At the tip of a spraying drone's arm, this piece seats the rotor motor and its speed controller on top of a round carbon tube, 50 mm outside, and must hold the rotor upright under 320 N of thrust and 15 N m of torque. Measured from the point where rotor and tube axes cross, with x outward: the motor, 120 mm across, has four M4 threads in its base at x and y of ±17 mm; the controller, from x = -178 to -62 mm and 55 mm wide, has two at x = -123, y = ±17 mm, and its leads enter the tube at x = -82 mm. A lower clamp half comes up from below with M4 screws at x = 0 and -123, y = ±33 mm, and an end cap begins at x = 41 mm; it all works in spray and sun, and 4,000 are needed a year.

Four thousand a year repays a pressure die, so this is an A380 casting, drilled and tapped in a jig and powder-coated. Sides are drafted at least 1.5° from the joint face, so it leaves the die without slides.

The half shell runs from x = -140 to 40 mm with a 3.5 mm wall. Motor and controller share one deck, 30 mm above the tube's axis. Their screws go in from below, with heads in pockets about 8 mm wide under a 4 mm deck. At 30 mm those heads clear the tube by about 1 mm, so the deck can hardly be lower. It also means that both units are fitted before the saddle goes on the tube.

Four lugs are tapped for the clamp screws. The joint face stops 0.5 mm short of the tube's middle, so that the clamp can draw tight. Friction alone might let the rotor roll on the round tube, so an M4 screw in each side of the rear band reaches into the tube's wall. A 24 mm hole passes the controller's leads.

The model, in build123d:

```python
"""Motor saddle."""

import functools
import math
from collections import namedtuple
from build123d import *

TUBE_D = 50
SADDLE_D, SADDLE_X, SADDLE_GAP, DECK_Z = 57, (-140, 40), 0.5, 30
BAND_X, BAND_L, BAND_W, PAD_D, PLINTH_W = -123, 32, 61, 62, 40
LUGS = [(x, y) for x in (0, BAND_X) for y in (33, -33)]
LUG_D = 10
LUG_UP = 13
BAND_DRAFT, KEY_X, KEY_Z = 5, -113.8, 9  # a screw in each side of the band reaches into the tube, and sets the rotor upright
MOTOR_SCREWS = [(x, y) for x in (17, -17) for y in (17, -17)]
ESC_SCREWS = [(BAND_X, 17), (BAND_X, -17)]
DECK_T = 4
ESC_WAY_X = -82
ESC_WAY_D = 24
COCK_THREAD, COCK_PITCH = 13.16, 1.337  # G1/4
PITCH = {3: 0.5, 4: 0.7, 5: 0.8, 6: 1, 8: 1.25, COCK_THREAD: COCK_PITCH}
UP, DOWN = (Align.CENTER, Align.CENTER, Align.MIN), (Align.CENTER, Align.CENTER, Align.MAX)
X = Vector(1, 0, 0)
Z = Vector(0, 0, 1)
once = functools.cache
Hole = namedtuple("Hole", "at along d depth thread sink fit flat", defaults=(0, 0, False, False))


def sin(degrees):
    return math.sin(math.radians(degrees))


def cos(degrees):
    return math.cos(math.radians(degrees))


def tan(degrees):
    return math.tan(math.radians(degrees))


def facing(at, way):
    """The place at a point whose z axis points that way."""
    return Plane(origin=at, z_dir=way).location


def shape(points, radius=0, plane=Plane.XY):
    """A sketch through these corners, rounded by the radius."""
    area = sum(a[0] * b[1] - a[1] * b[0] for a, b in zip(points, [*points[1:], points[0]]))
    with BuildSketch(plane) as sketch:
        Polygon(*(points if area > 0 else points[::-1]), align=None)
        if radius:
            fillet(sketch.vertices(), radius)
    return sketch.sketch


def oblong(length, width, radius, at=(0, 0), plane=Plane.XY):
    with BuildSketch(plane) as sketch:
        with Locations(at):
            RectangleRounded(length, width, radius) if radius else Rectangle(length, width)
    return sketch.sketch


def peg(places, d, height, draft=0, mode=Mode.ADD):
    """Feature: round bosses or pockets that narrow by the draft; a negative height points down."""
    with Locations(*places):
        align, tip = (UP if height > 0 else DOWN), d / 2 - abs(height) * tan(draft)
        if draft:
            Cone(*((d / 2, tip) if height > 0 else (tip, d / 2)), abs(height), align=align, mode=mode)
        else:
            Cylinder(d / 2, abs(height), align=align, mode=mode)


def drill(holes):
    """Feature: drilled, tapped and countersunk holes."""
    tools = []
    for hole in holes:
        r, core = hole.d / 2, (hole.d - PITCH[hole.d]) / 2 if hole.thread else hole.d / 2
        mouth = [(hole.sink / 2 + 1, -1), (r, hole.sink / 2 - r)] if hole.sink else [(r, -1 if hole.thread else 0)]
        step = [(r, hole.thread), (core, hole.thread)] if 0 < hole.thread < hole.depth else []
        profile = [(0, mouth[0][1]), *mouth, *step, (core if step else r, hole.depth), (0, hole.depth)]
        tools.append(facing(hole.at, hole.along) * Solid.revolve(shape(profile, plane=Plane.XZ).face(), 360, Axis.Z))
    add(tools, mode=Mode.SUBTRACT)


KEY_HOLES = [Hole((KEY_X, way * (BAND_W / 2 - (KEY_Z - SADDLE_GAP) * tan(BAND_DRAFT)), KEY_Z), Vector(0, -way * cos(BAND_DRAFT), -sin(BAND_DRAFT)), 4, 9, 8) for way in (1, -1)]


def half_shell(lug):
    """Feature: half of the clamp on the tube's end, above its joint face, with screw lugs."""
    face = Plane.XY.offset(SADDLE_GAP)
    peg([facing((SADDLE_X[0], 0, 0), X)], SADDLE_D, SADDLE_X[1] - SADDLE_X[0])
    extrude(oblong(SADDLE_X[1] - SADDLE_X[0], 2 * SADDLE_D, 0, (sum(SADDLE_X) / 2, 0), face), SADDLE_D, taper=1.5, mode=Mode.INTERSECT)
    for x, y in LUGS:
        extrude(oblong(LUG_D, LUG_D + 8, LUG_D / 2 - 0.1, (x, y - math.copysign(4, y)), face), lug - SADDLE_GAP, taper=1.5)


def tube_seat():
    peg([facing((SADDLE_X[0] - 1, 0, 0), X)], TUBE_D, SADDLE_X[1] - SADDLE_X[0] + 2, mode=Mode.SUBTRACT)


@once
def motor_saddle_blank():
    face, rise = Plane.XY.offset(SADDLE_GAP), DECK_Z - SADDLE_GAP
    with BuildPart() as saddle:
        half_shell(LUG_UP)
        peg([(0, 0, SADDLE_GAP)], PAD_D, rise, 1.5)
        extrude(oblong(BAND_L, BAND_W, 4, (BAND_X, 0), face), rise, taper=BAND_DRAFT)
        extrude(oblong(-BAND_X, PLINTH_W, 0, (BAND_X / 2, 0), face), rise, taper=1.5)
        tube_seat()
        peg([(x, y, 5) for x, y in MOTOR_SCREWS + ESC_SCREWS], 9.4, DECK_Z - DECK_T - 5, 2, Mode.SUBTRACT)
        for way in (1, -1):  # cored out beside the tube
            extrude(oblong(16, 8, 3, (0, way * 22), face), rise - DECK_T, taper=2, mode=Mode.SUBTRACT)
            extrude(oblong(BAND_L - 8, 9, 3, (BAND_X, way * 20.3), face), rise - DECK_T, taper=2, mode=Mode.SUBTRACT)
        peg([(ESC_WAY_X, 0, DECK_Z)], ESC_WAY_D, -12, 3, Mode.SUBTRACT)
    return saddle.part


MOTOR_SADDLE_HOLES = [*[Hole((x, y, DECK_Z), -Z, 4.5, DECK_T + 1) for x, y in MOTOR_SCREWS + ESC_SCREWS], *[Hole((x, y, SADDLE_GAP), Z, 4, LUG_UP + 2, LUG_UP + 1) for x, y in LUGS], *KEY_HOLES]
blank = motor_saddle_blank()
holes = MOTOR_SADDLE_HOLES

with BuildPart() as part:
    add(blank)
    drill(holes)

result = part.part
```
